This plate carries a small desktop robot arm, its battery box and its controller on a classroom desk. Positions are in mm from the arm's turning axis, x to the right and y to the back.

- Arm: four M3 pillars at (±25, ±25). They bring down a tipping moment of up to 0.08 N m. A servo hangs between them, 5 mm above the plate.
- Battery box: M3 holes at x = 35.5 and 75.5, y = -71 and -49.
- Controller: M3 pillars at (65.5, 21), (113.8, 21), (70.6, -31) and (98.6, -31).
- Five stick-on feet, 8 mm across and 2.2 mm high, at (8, -82), (112, -82), (105, 24), (-17, 24) and (-24, -17). Screws enter from below with heads 1 mm high.
- A 10 x 3 mm slot at (50.5, -85) serves other builds.
- Keep the desk free where x is below 0 and y below -35.
- 3,000 a year, for a shop that cuts sheet.

The plate has to hold the arm, battery box and controller in place and spread five feet, all in one plane. A flat laser-cut profile in 3 mm plywood does that without tooling.

The load is small: 0.08 N m over pillars 50 mm apart is 1.6 N a side.

The outline follows the feet and pillars. It runs from x = -30 to 120 and y = -90 to 30, which leaves 3.4 mm of wood outside the arm's pillar holes. Left of x = 0 it stops at y = -30, so the front-left corner of the desk stays free. The outer corners have 5 mm radii.

Twelve holes of 3.2 mm clear the M3 screws. Their heads stay 1.2 mm off the desk, because the feet are 2.2 mm high. A 42 x 26 mm window opens under the servo, and the slot for other builds lies near the front edge.

CAD program (FreeCAD, mm):

```python
"""Base plate."""

import FreeCAD as App
import Part
from FreeCAD import Vector

PLY = 3
M3_HOLE = 3.2
BASE_LEFT, BASE_RIGHT, BASE_FRONT, BASE_BACK, BASE_R = -30, 120, -90, 30, 5
BASE_WINDOW = (42, 26, 10)
SPARE_SLOT, SPARE_SLOT_AT = (10, PLY), (50.5, -85)
DECK = 60
DECK_PITCH = 50
DECK_HOLES = [(x * DECK_PITCH / 2, y * DECK_PITCH / 2) for x in (-1, 1) for y in (-1, 1)]
BOX_AT = (60.5, -60)
BOX_HOLES = [(x, y) for x in (-25, 15) for y in (-11, 11)]
UNO_AT = (63, 35)
UNO_HOLES = [(14, 2.54), (14, 50.8), (66, 7.6), (66, 35.6)]  # the second is 1.2 off the Uno's, to give its screw room


def box_point(x, y):
    return BOX_AT[0] + x, BOX_AT[1] + y


def uno_point(x, y):
    return UNO_AT[0] + y, UNO_AT[1] - x


def upright_edges(shape):
    return [e for e in shape.Edges if e.BoundBox.ZLength > PLY / 2]


def centred_box(width, depth, x=0, y=0):
    return Part.makeBox(width, depth, PLY, Vector(x - width / 2, y - depth / 2, 0))


corners = [(0, BASE_FRONT), (BASE_RIGHT, BASE_FRONT), (BASE_RIGHT, BASE_BACK), (BASE_LEFT, BASE_BACK),
           (BASE_LEFT, -DECK / 2), (0, -DECK / 2)]
outline = Part.makePolygon([Vector(x, y, 0) for x, y in corners + corners[:1]])
plate = Part.Face(outline).extrude(Vector(0, 0, PLY))

# every corner is rounded but the inner one
inner = Vector(0, -DECK / 2, PLY / 2)
plate = plate.makeFillet(BASE_R, [e for e in upright_edges(plate) if e.CenterOfMass.distanceToPoint(inner) > 1])

window = centred_box(*BASE_WINDOW[:2])
window = window.makeFillet(BASE_WINDOW[2], upright_edges(window))
slot = centred_box(*SPARE_SLOT, *SPARE_SLOT_AT)
holes = [Part.makeCylinder(M3_HOLE / 2, PLY, Vector(x, y, 0))
         for x, y in DECK_HOLES + [box_point(*p) for p in BOX_HOLES] + [uno_point(*p) for p in UNO_HOLES]]

result = plate.cut([window, slot] + holes)
Part.show(result)
```
